This piece closes the rod end of an air cylinder, guides the rod and keeps chips out. Datum: its inner face, on the barrel's shoulder; outward is positive.

- Barrel: 34 mm seat, with plain wall for a seal from 0.65 to 3.1 mm.
- Circlip, 1.5 mm thick, bears at 4.2 mm; its lugs reach in to 11.6 mm radius during fitting.
- A bracket crosses the barrel's end at 8.4 mm, to one side of the rod: its near edge is 11 mm from the axis.
- Rod: 16 mm, chromed. Side load at the guide 300 N.
- Bought guide bush 16 × 18 × 8 mm. Bought rod seal with wiper, 16 × 20.5 × 4 mm, its cup 2.7 mm high.
- Rubber stop ring, 2 mm thick, on the inner face: bead against that face, bore 20 mm, 0.8 mm thick; bore further in 21.6 mm.
- The piston's 21.6 mm well is 3.7 mm deep, and the rubber may give 1.2 mm.
- Proof pressure 1.5 MPa, chips and oil outside. 1,500 a year.

Rod guide, rod seal and barrel seal must share one axis. I turn their seats in one chucking from 6061-T6 bar, neck out, then finish the top of the boss and anodise.

The wiper sits outermost, the pressure lip behind it and the bush innermost, so the bush runs in grease and not in chips. Its 18 mm seat opens inward and ends at a 16.3 mm land. At 300 N it sees 300/(16 × 8) = 2.3 MPa.

The 8 mm bush is longer than the space outside the shoulder allows, so a 21 mm neck carries it 4.5 mm into the cylinder. The piston's well swallows the neck and keeps the 1.2 mm of rubber travel. A 20 mm groove in the neck takes the stop's bead.

The boss is 22.5 mm to clear the circlip's lugs, which leaves 1 mm of wall round the seal groove. It ends at 8.1 mm, 0.3 mm under the bracket.

The part in build123d (millimetres):

```python
"""Rod cover."""

from build123d import *

LEAD_IN = 0.3  # chamfer on the neck, flange and boss, and at the mouth of the bush's seat
RECESS_D = 34
RECESS_DEPTH = 8.4
RING_EDGE = 2.6
RING_GROOVE_W = 1.6
FLANGE_D = RECESS_D - 0.1  # the anodising of both pieces takes 0.035 of this play
FLANGE_H = RECESS_DEPTH - RING_EDGE - RING_GROOVE_W
GASKET_GROOVE_D, GASKET_GROOVE_W, GASKET_LAND = 31.6, 2, 1.1  # for a 31 x 1.5 O-ring: 20% squeeze, on the plain wall of the barrel's seat
BOSS_D, BOSS_H = 22.5, 3.9
NECK_D = 21
BEAD_GROOVE_D = 20
BEAD_GROOVE_W = 0.9
WIPER_HOLE_D = 17.7
ROD_SEAL_OD = 20.5
ROD_SEAL_GROOVE_W = 3
ROD_SEAL_LAND = 0.8
ROD_WAY_D = 16.3
BUSH_OD = 18
BUSH_L = 8
COVER_TOP = FLANGE_H + BOSS_H
ROD_SEAL_HEEL = COVER_TOP - ROD_SEAL_LAND
BUSH_TOP = ROD_SEAL_HEEL - ROD_SEAL_GROOVE_W - ROD_SEAL_LAND
ROD_NECK_H = BUSH_L - BUSH_TOP
ON_BASE = (Align.CENTER, Align.CENTER, Align.MIN)
HANGING = (Align.CENTER, Align.CENTER, Align.MAX)


def turned(outline, mode=Mode.ADD):
    """Revolves a closed outline of (radius, z) about z, in the part being built."""
    with BuildSketch(Plane.XZ, mode=Mode.PRIVATE) as half:
        with BuildLine():
            Polyline(*outline, close=True)
        make_face()
    revolve(half.sketch, axis=Axis.Z, mode=mode)


def cover_outside(neck_h):
    """(radius, z) round a cover's neck, flange and boss; z = 0 is the face that lies on the body's shoulder."""
    neck, bead, r, gasket, boss = NECK_D / 2, BEAD_GROOVE_D / 2, FLANGE_D / 2, GASKET_GROOVE_D / 2, BOSS_D / 2
    low, high = GASKET_LAND, GASKET_LAND + GASKET_GROOVE_W
    return [(0, -neck_h), (neck - LEAD_IN, -neck_h), (neck, LEAD_IN - neck_h), (neck, -BEAD_GROOVE_W), (bead, -BEAD_GROOVE_W), (bead, 0),
            (r - LEAD_IN, 0), (r, LEAD_IN), (r, low), (gasket, low), (gasket, high), (r, high), (r, FLANGE_H),
            (boss, FLANGE_H), (boss, COVER_TOP - LEAD_IN), (boss - LEAD_IN, COVER_TOP), (0, COVER_TOP)]


with BuildPart() as cover:
    turned(cover_outside(ROD_NECK_H))
    Hole(ROD_WAY_D / 2)
    # Seat of the bush, which is pressed in from the inner side
    with Locations((0, 0, -ROD_NECK_H)):
        Cylinder(BUSH_OD / 2, BUSH_L, align=ON_BASE, mode=Mode.SUBTRACT)
        Cone(BUSH_OD / 2 + LEAD_IN, BUSH_OD / 2, LEAD_IN, align=ON_BASE, mode=Mode.SUBTRACT)
    # Groove of the rod seal, and the hole that its wiper stands in
    with Locations((0, 0, ROD_SEAL_HEEL)):
        Cylinder(ROD_SEAL_OD / 2, ROD_SEAL_GROOVE_W, align=HANGING, mode=Mode.SUBTRACT)
        Cylinder(WIPER_HOLE_D / 2, ROD_SEAL_LAND, align=ON_BASE, mode=Mode.SUBTRACT)

result = cover.part
```
